Air, signals and the cable conduit all meet on a small panel on top of a robot's arm; we make 600 a year, for splashed cells. It lies on 4 mm of squeezed foam over a steel frame, level with the 3 mm thick cover roof round it, and is held by M4 screws at (−75, ±18) and (29, ±18) from the elbow axis, each through a 4 mm long spacer sleeve that stands on the frame. The roof's window for it is 122 × 56 mm with 11 mm corners, centred at x −24. The conduit's M32 gland sits on that axis with a 36 mm nut below; three air unions and a signal socket, all M12 with 17 mm nuts, and an M12 button with a 14 mm nut go in front of it. The frame's opening leaves room for nuts from x −68 back to the gland within y ±22, plus a 19 mm circle at x −70 for the button. The conduit tugs at the gland whenever the arm swings.

People plug and unplug here, and every fitting seals on the surface. Paint would chip under the nuts, so I use bare 304 stainless, laser cut and tumbled. At 3 mm it matches the roof's thickness and lies flush, and it is stiff enough for the conduit's tug.

The plate is 120 × 54 mm with 10 mm corners, centred at x −24, so it leaves 1 mm to the roof's window, overlaps the frame's opening all round and presses the foam until it sits on the four sleeves. The gland's hole is 32.3 mm, on the axis.

The nuts below decide the rest. A 17 mm nut is 19.6 mm over its corners, so the four M12 fittings stand in a rectangle of 21 × 22 mm, at x −54 and −33, y ±11. That leaves over 1 mm between nuts, 1 mm to the frame and 4 mm to the gland's nut. The button's hole is at x −70 on the centre line, in its own circle. The five M12 fittings get 12.2 mm holes.

CAD program (CadQuery, mm):

```python
"""User panel."""

import cadquery as cq

CLEAR = {3: 3.4, 4: 4.5, 5: 5.5, 6: 6.6, 8: 9}


def both_sides(*points):
    return [(x, side * y) for x, y in points for side in (1, -1)]


GLAND_THREAD = 32
PORT_D = 12.2
COVER_WALL = 3
USER_X = -24
USER_L = 120
USER_W = 54
USER_R = 10
USER_T = COVER_WALL
USER_HOLES = both_sides((-75, 18), (29, 18))
USER_AIR = [(-54, -11), (-54, 11), (-33, 11)]
USER_SOCKET = (-33, -11)
BUTTON = (-70, 0)


panel = (
    cq.Workplane("XY")
    .center(USER_X, 0)
    .rect(USER_L, USER_W)
    .extrude(USER_T)
    .edges("|Z")
    .fillet(USER_R)
)

for points, d in ((USER_HOLES, CLEAR[4]), (USER_AIR + [USER_SOCKET, BUTTON], PORT_D), ([(0, 0)], GLAND_THREAD + 0.3)):
    panel = panel.cut(cq.Workplane("XY").pushPoints(points).circle(d / 2).extrude(USER_T))

result = panel
```
